First wheel of a miniature servo's reduction train. It takes the motor's torque and passes it to the pinion on which it is fixed; the two turn together at up to 6,600 rpm.

Needs, with heights in mm from the floor of its well:
- Mesh with the motor pinion: 7 teeth, module 0.3, 25°, shift +0.45, root Ø1.62, axis 4.5 away, 7.1 mN·m at stall
- Sit on the carrying pinion: 8 teeth, module 0.3, shift +0.45, root Ø1.92 with fillets up to Ø2.04. Over the seat its teeth are turned down to Ø2.51 ±0.004, and the seat ends at a shoulder at height 0.58
- Pass 22 mN·m to that pinion without slipping
- Stay clear of the next wheel, whose underside is at 0.73, and of the Ø7.5 well
- Run in grease; 5,000 a year

Thirty teeth fit a 4.5 centre distance at module 0.3, which leaves 23 for the wheel. Its shift of −0.45 cancels the pinion's, and a tip of Ø7.2 clears the pinion's root by 0.09 and the well by 0.15.

The tooth force is only about 7 N, so free-cutting brass will do: it needs no hardening and runs well against steel. A stall still presses the flanks to about 1,100 MPa, which can mark brass, so wear has to be tested.

The bore is broached to the form of the carrying pinion's shortened teeth. Eight keys then take the torque at about 24 MPa, and the press only has to hold the wheel in place. At Ø2.50 ±0.004 the bore is 0.002 to 0.018 tight. Its inner Ø2.05 just clears the root fillets.

The wheel is 0.45 thick, which keeps 0.15 below the next wheel. The blank is turned, broached and then hobbed.

CAD program (FreeCAD, mm):

```python
"""Brass wheel; z = 0 is its underside, 0.13 above the floor of its well."""

import FreeCAD as App
import Part
from FreeCAD import Vector
from math import acos, cos, pi, radians, sin, tan

PRESSURE_ANGLE, TOOTH_PLAY = 25, 0.006  # with the play on the pins, 1 degree of backlash at the output at most
FINE = 0.3
SHIFT = 0.45
WHEEL_A = dict(module=FINE, teeth=23, shift=-SHIFT, tip_d=7.2)
PINION_A = dict(module=FINE, teeth=8, shift=SHIFT, stub_d=2.5, pilot_d=2.05)
THIN_WHEEL_W = 0.45


def polar(r, angle):
    return Vector(r * cos(angle), r * sin(angle), 0)


def gear_outline(gear, tip_d):
    """Involute teeth with rounded roots; the first tooth points along +x."""
    module, teeth, shift = gear["module"], gear["teeth"], gear["shift"]
    angle, pitch_r = radians(PRESSURE_ANGLE), module * teeth / 2
    base_r, root_r, tip_r = pitch_r * cos(angle), pitch_r - module * (1.25 - shift), tip_d / 2
    thickness = module * (pi / 2 + 2 * shift * tan(angle)) - TOOTH_PLAY

    def half(r):
        roll = acos(min(1, base_r / r))
        return thickness / (2 * pitch_r) + tan(angle) - angle - tan(roll) + roll

    foot_r, mid_r, step = root_r + module / 5, (base_r + tip_r) / 2, 2 * pi / teeth
    curves = []
    for centre in (k * step for k in range(teeth)):
        foot_1, base_1, mid_1, tip_1 = [polar(r, centre - half(r)) for r in (foot_r, base_r, mid_r, tip_r)]
        foot_2, base_2, mid_2, tip_2 = [polar(r, centre + half(r)) for r in (foot_r, base_r, mid_r, tip_r)]
        next_foot = polar(foot_r, centre + step - half(foot_r))
        curves += [
            Part.LineSegment(foot_1, base_1),
            Part.Arc(base_1, mid_1, tip_1),
            Part.Arc(tip_1, polar(tip_r, centre), tip_2),
            Part.Arc(tip_2, mid_2, base_2),
            Part.LineSegment(base_2, foot_2),
            Part.Arc(foot_2, polar(root_r, centre + step / 2), next_foot),
        ]
    return Part.Face(Part.Wire([c.toShape() for c in curves]))


gear = WHEEL_A
width = THIN_WHEEL_W
keys = PINION_A

part = gear_outline(gear, gear["tip_d"]).extrude(Vector(0, 0, width))
part = part.cut(gear_outline(keys, keys["stub_d"]).extrude(Vector(0, 0, width)))
part = part.cut(Part.makeCylinder(keys["pilot_d"] / 2, width))

result = part
Part.show(result)
```
